- Carries a drone's battery between its legs: 4 kg, up to 175 x 220 mm.
- Datum: the tray's centre, x right, y aft.
- Below it, two cross tubes at y = ±60 carry saddles with M3 bolts at x = ±109.5 and ±124.5.
- On top, three rails keep the battery in place, with M3 bolts at (±98, ±93) and (±45.5, -118).
- Two 25 mm straps at x = ±66 come up through the tray at y = -110.5 and 112.5.
- An M5 stud from the spray lance's front clamp passes at (0, -238).
- Nothing may stand proud under the battery.
- Outdoors and often wet.
- One per drone, 50 a year.

The tray spans 219 mm between the saddles' inner bolts. The battery's 40 N at mid-span makes 40 x 219 / 4 = 2.2 N·m. If only the sheet under the battery works, less the opening, that is 140 mm of 1.5 mm sheet: 42 MPa. Flat 7075-T6 sheet carries that without folded edges, so the tray is laser cut and needs no bending. Its edges are then brushed by hand, in the slots too, so that they don't chafe the straps, and it is black anodised, because bare 7075 pits in the wet.

The outline is 280 x 520 mm with half-round ends. The width leaves 15.5 mm outside the outer saddle bolts, and the length leaves 22 mm beyond the lance's stud. An 80 mm opening in the middle saves 21 g of roughly half a kilogram.

All bolt holes are 3.4 mm and lie outside the battery's bed, so no screw head touches the pack. The stud's hole is 5.5 mm. Four slots of 28 x 2.5 mm let the straps up close before and behind the pack.

The part in build123d (millimetres):

```python
"""Tray."""

from build123d import *

M3_CLEAR = 3.4
M5_CLEAR = 5.5
LEG_AT = (80, 60)
TRAY_W = 280
TRAY_L = 520
TRAY_T = 1.5
TRAY_HOLE = 80
SADDLE_X, SADDLE_PITCH = 117, 15
RAIL_X = 89
RAIL_Y = -109
SIDE_RAIL_L = 200
FRONT_RAIL_L = 105
RAIL_END = 7
RAIL_HOLE = 9
BELT_X = 66
BELT_Y = (-110.5, 112.5)
BELT_SLOT = (28, 2.5)
CLAMP_Y = (-238, -88)
SIDES = (1, -1)


def quarters(x, y):
    return [(x, -y), (x, y), (-x, y), (-x, -y)]


def both_sides(x, y):
    return [(x, y), (-x, y)]


SADDLE_BOLTS = [(x + side * SADDLE_PITCH / 2, y) for x, y in quarters(SADDLE_X, LEG_AT[1]) for side in SIDES]
RAIL_BOLTS = quarters(RAIL_X + RAIL_HOLE, SIDE_RAIL_L / 2 - RAIL_END) + both_sides(FRONT_RAIL_L / 2 - RAIL_END, RAIL_Y - RAIL_HOLE)


def holes_at(points, d):
    with Locations(*points):
        Circle(d / 2, mode=Mode.SUBTRACT)


with BuildPart() as part:
    with BuildSketch():
        SlotOverall(TRAY_L, TRAY_W, rotation=90)
        Circle(TRAY_HOLE / 2, mode=Mode.SUBTRACT)
        holes_at(SADDLE_BOLTS + RAIL_BOLTS, M3_CLEAR)  # all outside the pack's bed
        holes_at([(0, CLAMP_Y[0])], M5_CLEAR)
        with Locations(*[place for y in BELT_Y for place in both_sides(BELT_X, y)]):
            SlotOverall(*BELT_SLOT, mode=Mode.SUBTRACT)
    extrude(amount=TRAY_T)

result = part.part
```
